The release coil of a small 24 V holding brake is wound on this bobbin: 1270 turns of 0.15 wire, 0.17 over its enamel, giving off 6.3 W. The bobbin goes into a ring pocket in a steel magnet body, 19 inside, 27 outside and 18 deep from the floor at z = 0. On one side a groove 5.6 wide runs out from the pocket to radius 16.5 over its full depth. A radial hole, 5.2 across and centred at z = 2.8, opens into that groove from outside; through it two leads are soldered to square pins, 0.4 × 0.4 × 4. An armature moves just above the pocket, and the pocket is potted after soldering. The brake's maker needs 20,000 bobbins a year.

The wire needs 1270 × 0.17² = 36.7 mm² if laid square. With a 20.9 core, 14.8 between the flanges and a wound diameter of 26.2, the space is 2.65 × 14.8 = 39.2 mm², so the walls must be thin. Glass-filled PBT fills 0.8 to 0.9 mm and stands the heat.

The bobbin is 17.6 long and stays 0.4 below the pocket's rim, clear of the armature. Its bore is 19.1 at the middle and opens toward both ends, because the mould's halves meet there.

The flange at the pocket's floor is 2 thick. It carries a lug 5.2 wide, which sits in the groove and keeps the bobbin from turning. Two 0.5 holes in the lug, 2.8 apart at z = 1, hold the pins within sight of the soldering hole. A slot 0.7 wide and deep in the same flange leads the start of the winding out past the layers, so later turns don't press on it.

The model, in build123d:

```python
"""Brake bobbin. Its thick front flange has a lug with two pin holes, and a slot that leads the start of the winding past the layers."""

import math
from build123d import *

SLIGHT_DRAFT = 0.6
ROOT_R = 0.3
COIL_PIN_L = 4
PIN_HOLE = 0.5
POCKET_ID = 19
POCKET_OD = 27
BOBBIN_T, BOBBIN_FRONT, BOBBIN_PLAY, BOBBIN_L, BOBBIN_CORE = 0.8, 2, 0.1, 17.6, 20.9
LUG_W, LUG_Y, START_SLOT = 5.2, 14, 0.7  # the lug clocks the bobbin and carries its pins
BRAKE_PIN_X, BRAKE_PIN_Y = 1.4, 11.8
UP = (Align.CENTER, Align.CENTER, Align.MIN)


def tan(degrees):
    return math.tan(math.radians(degrees))


def level(y):
    """The plane at height y, facing up; its x is the piece's z and its y the piece's x."""
    return Plane((0, y, 0), x_dir=(0, 0, 1), z_dir=(0, 1, 0))


def turned(points):
    """Half section through the axis, from (radius, z) corners."""
    return Face(Wire.make_polygon([(r, 0, z) for r, z in points]))


inner, outer = (POCKET_ID + BOBBIN_PLAY) / 2, (POCKET_OD - 2 * BOBBIN_PLAY) / 2
core, lean = BOBBIN_CORE / 2, BOBBIN_L / 2 * tan(SLIGHT_DRAFT)
with BuildPart() as bobbin:
    revolve(turned([(inner + lean, 0), (outer, 0), (outer, BOBBIN_FRONT), (core, BOBBIN_FRONT), (core, BOBBIN_L - BOBBIN_T), (outer, BOBBIN_L - BOBBIN_T),
                    (outer, BOBBIN_L), (inner + lean, BOBBIN_L), (inner, BOBBIN_L / 2)]), Axis.Z)
    fillet([e for e in bobbin.edges().filter_by(GeomType.CIRCLE) if abs(e.radius - core) < 0.01], ROOT_R)
    with Locations((0, LUG_Y, 0)):
        Box(LUG_W, LUG_Y - BRAKE_PIN_Y, BOBBIN_FRONT, align=(Align.CENTER, Align.MAX, Align.MIN))
    with Locations((0, core, BOBBIN_FRONT - START_SLOT)):
        Box(START_SLOT, LUG_Y, 2 * START_SLOT, align=(Align.CENTER, Align.MIN, Align.MIN), mode=Mode.SUBTRACT)
    with Locations(level(BRAKE_PIN_Y)), Locations(*[(BOBBIN_FRONT / 2, side * BRAKE_PIN_X) for side in (-1, 1)]):
        Cylinder(PIN_HOLE / 2, COIL_PIN_L, align=UP, mode=Mode.SUBTRACT)

result = bobbin.part
```
